- Holds eight thin stainless tubes as one rigid block inside a vacuum pump and feeds them 7 kV.
- The tubes are 17 mm across and 25 mm long. They touch in a 4 x 2 block, 68 x 34 mm, whose centre is the datum.
- Four ceramic standoffs carry the block, two above and two below, 17 mm either side of the datum along the 68 mm direction and midway along the tubes' length. Their 7 mm shoulders lie 18.5 mm above and below the datum; their 4 mm spigots point inward and are 2.5 mm long.
- A 3 mm ribbon brings the current to the top, near one end of the block.
- Earthed plates face the tubes' open ends, 6.5 mm away.
- Ultra-high vacuum, 300 °C bakes, no trapped gas. The load is the block's own weight.
- Yearly need: 1,000.

One U of sheet can touch all eight tubes: its back meets the end pair, and its legs run along the top and bottom rows. It is laser cut from 1.5 mm 316L and bent twice, which fills the space between tubes and standoff shoulders exactly. The same metal as the tubes spot welds to them without filler.

The legs are 66 mm long and end 5 mm past the last tubes' line of contact, so every tube has a weld. The strap is 12 mm wide and centred on the 25 mm tubes. Its edges stay 6.5 mm behind their open ends, so the tubes, not the strap, lie nearest the earthed plates.

Four 4.3 mm holes take the spigots. They fall over the valleys between neighbouring tubes, where the 1 mm of spigot that comes through has room. The holes run right through and their play lets gas escape.

The part in build123d (millimetres):

```python
"""Anode strap.

The origin is on the outside of the strap's back. The block's centre, the brief's datum, is at z = 35.5;
the block's 68 mm direction runs along z, its 34 mm height along y and the tubes' length along x.
"""

from build123d import *

CELL_D = 17
COLUMNS = 4
ROWS = 2
SHEET_T, SHEET_BEND = 1.5, 1.5
STRAP_L, STRAP_W = 66, 12
STRAP_X, STRAP_Z = COLUMNS * CELL_D / 2 + SHEET_T, ROWS * CELL_D / 2 + SHEET_T
SPIGOT_HOLE = 4.3
STANDOFF_PITCH = 2 * CELL_D


def channel(width, leg, length, thickness, radius):
    """Bent U section along x, its back on z = 0 and its legs upward."""
    with BuildPart() as p:
        with BuildSketch(Plane.YZ):
            with Locations((0, leg)):
                RectangleRounded(width, 2 * leg, radius + thickness)
                RectangleRounded(width - 2 * thickness, 2 * (leg - thickness), radius, mode=Mode.SUBTRACT)
            Rectangle(width, 2 * leg, mode=Mode.INTERSECT)
        extrude(amount=length / 2, both=True)
    return p.part


with BuildPart() as p:
    add(channel(2 * STRAP_Z, STRAP_L, STRAP_W, SHEET_T, SHEET_BEND))
    with BuildSketch(Plane.XZ), Locations((0, STRAP_X)), GridLocations(0, STANDOFF_PITCH, 1, 2):
        Circle(SPIGOT_HOLE / 2)
    extrude(amount=STRAP_Z, both=True, mode=Mode.SUBTRACT)

result = p.part
```
